At the back of a robot's base stands a hollow post, about 260 mm wide, through which the cables pass into a round drum. Its top is open and has to be closed against chips and splashes, yet come off for cable work. Measured from the post's rear face, four M5 threads in the top lie 25 and 82 mm forward, 121 mm either side of the middle.

The drum's wall crosses over the post with its lower edge 6 mm above the post's top. The wall is 5 mm thick and 315 mm in outer radius, about an axis 400 mm ahead of the rear face. Nothing loads the cover but a careless hand. Quantity: 1,200 a year.

The cover must slip under the drum's edge, so it has to be flat and thinner than 6 mm. A 3 mm plate of 5052 aluminium leaves 3 mm there and is stiff enough over a duct this small. It is laser-cut and powder-coated, with no bends.

I make it 260 mm wide and 112 mm deep. Its front edge is then 288 mm from the drum's axis: 22 mm inside the drum's wall at the middle, and right under the wall at the rounded corners. Seen from above, no part of the duct stays open. But the 3 mm under the drum's edge is a slit about 260 mm long, and a bare plate would let splashes and fine chips through it into the duct. So a self-adhesive strip of soft closed-cell neoprene foam, 10 mm square and 260 mm long, is stuck on the coated plate, against the outside of the drum's wall. Its inner side is 312 mm from the drum's axis, so the wall presses 3 mm into it when the cover is pushed home. Its ends overhang the rounded corners by 2 mm. I don't put the foam under the edge: to be squeezed there it must be thicker than the 3 mm gap, and it would be dragged through whenever the cover comes off. The drum has to be in place before the cover goes on.

Four 5.5 mm holes take the M5 screws. All four lie outside the drum, the front pair at a radius of 340 mm, so the cover comes off with the drum in place. Corners have an 8 mm radius.

The model, in build123d:

```python
"""Duct lid. The origin lies on the drum's axis, level with the post's top; x points forward, so the post's rear face is at x = -400."""

import math
from types import SimpleNamespace as Sizes
from build123d import *

CLEAR = {3: 3.4, 4: 4.5, 5: 5.5, 6: 6.6, 8: 9, 10: 11, 12: 13.5, 16: 17.5, 20: 22}
POST_BACK = -400
POST_HALF = 130
LID_SHEET = 3
SEAL_R, SEAL_WIDE, SEAL_HIGH, SEAL_HALF = 312, 10, 10, 23.5  # foam strip: its inner side, its section, and half its length in degrees; the drum's wall, at 315, presses 3 into it


def grid(xs, ys, about=(0, 0)):
    return [(about[0] + x, about[1] + y) for x in xs for y in ys]


def outline(corners):
    """A face through corners (x, y), or (x, y, radius) where they are rounded."""
    points, turns = [Vector(c[0], c[1]) for c in corners], []
    for k, corner in enumerate(corners):
        here = points[k]
        if len(corner) == 2:
            turns.append([here])
            continue
        back, on = (points[k - 1] - here).normalized(), (points[(k + 1) % len(points)] - here).normalized()
        half = math.acos(back.dot(on)) / 2
        reach = corner[2] / math.tan(half)
        turns.append([here + back * reach, here + (back + on).normalized() * corner[2] * (1 / math.sin(half) - 1), here + on * reach])
    edges = []
    for turn, following in zip(turns, turns[1:] + turns[:1]):
        edges += [Edge.make_three_point_arc(*turn)] if len(turn) > 1 else []
        edges += [Edge.make_line(turn[-1], following[0])] if (turn[-1] - following[0]).length > 1e-6 else []
    face = Face(Wire(edges))
    return face if face.normal_at().Z > 0 else -face


def oblong(x0, x1, y0, y1, *radius):
    return [(x0, y0, *radius), (x1, y0, *radius), (x1, y1, *radius), (x0, y1, *radius)]


def disc(d, at=(0, 0)):
    return Face(Wire.make_circle(d / 2, Plane((*at, 0))))


def polar(r, angle):
    return r * math.cos(math.radians(angle)), r * math.sin(math.radians(angle))


def sector(r0, r1, first, last):
    inner, outer = ([Vector(polar(r, a)) for a in (first, (first + last) / 2, last)] for r in (r0, r1))
    return Face(Wire([Edge.make_line(inner[0], outer[0]), Edge.make_three_point_arc(*outer), Edge.make_line(outer[2], inner[2]), Edge.make_three_point_arc(*inner[::-1])]))


K_FACTOR = 0.38  # the inner radius is one thickness


def allowance(sheet, angle):
    return math.radians(abs(angle)) * sheet.thick * (1 + K_FACTOR)


def bend_axis(sheet, x, angle):
    return Pos(x - allowance(sheet, angle) / 2, 0, 2 * sheet.thick if angle > 0 else -sheet.thick)


def leg(sheet, count):
    """Where the flat lies after so many bends."""
    at = Location()
    for x, angle in sheet.bends[:count]:
        pivot = bend_axis(sheet, x, angle)
        at = at * pivot * Rot(0, -angle, 0) * pivot.inverse() * Pos(-allowance(sheet, angle), 0, 0)
    return at


def folded(sheet):
    flat = outline(sheet.corners).cut(*[disc(d, spot) for d, spots in sheet.holes for spot in spots])
    edges = [-2000, *[x + s * allowance(sheet, angle) / 2 for x, angle in sheet.bends for s in (-1, 1)], 2000]
    strips = [(flat & outline(oblong(a, b, -2000, 2000))).faces()[0] for a, b in zip(edges, edges[1:])]
    for k, strip in enumerate(strips):
        at = leg(sheet, k // 2)
        if k % 2:
            x, angle = sheet.bends[k // 2]
            box = strip.bounding_box()
            edge = Plane.YZ.offset(box.min.X).location * outline(oblong(box.min.Y, box.max.Y, 0, sheet.thick))
            revolve(at * edge, Axis((0, 0, 0), (0, -angle, 0)).located(at * bend_axis(sheet, x, angle)), abs(angle))
        else:
            extrude(at * strip, amount=sheet.thick, dir=Plane(at).z_dir)


DUCT_LID_HOLES = grid((POST_BACK + 25, -318), (-POST_HALF + 9, POST_HALF - 9))
DUCT_LID = Sizes(thick=LID_SHEET, corners=oblong(POST_BACK, -288, -POST_HALF, POST_HALF, 8), holes=[(CLEAR[5], DUCT_LID_HOLES)], bends=[])
sizes = DUCT_LID

with BuildPart() as piece:
    folded(sizes)
    # The foam strip, not yet squeezed; it is stuck on, and drawn as one with the plate
    extrude(Pos(0, 0, LID_SHEET) * sector(SEAL_R, SEAL_R + SEAL_WIDE, 180 - SEAL_HALF, 180 + SEAL_HALF), amount=SEAL_HIGH, dir=(0, 0, 1))

result = piece.part
```
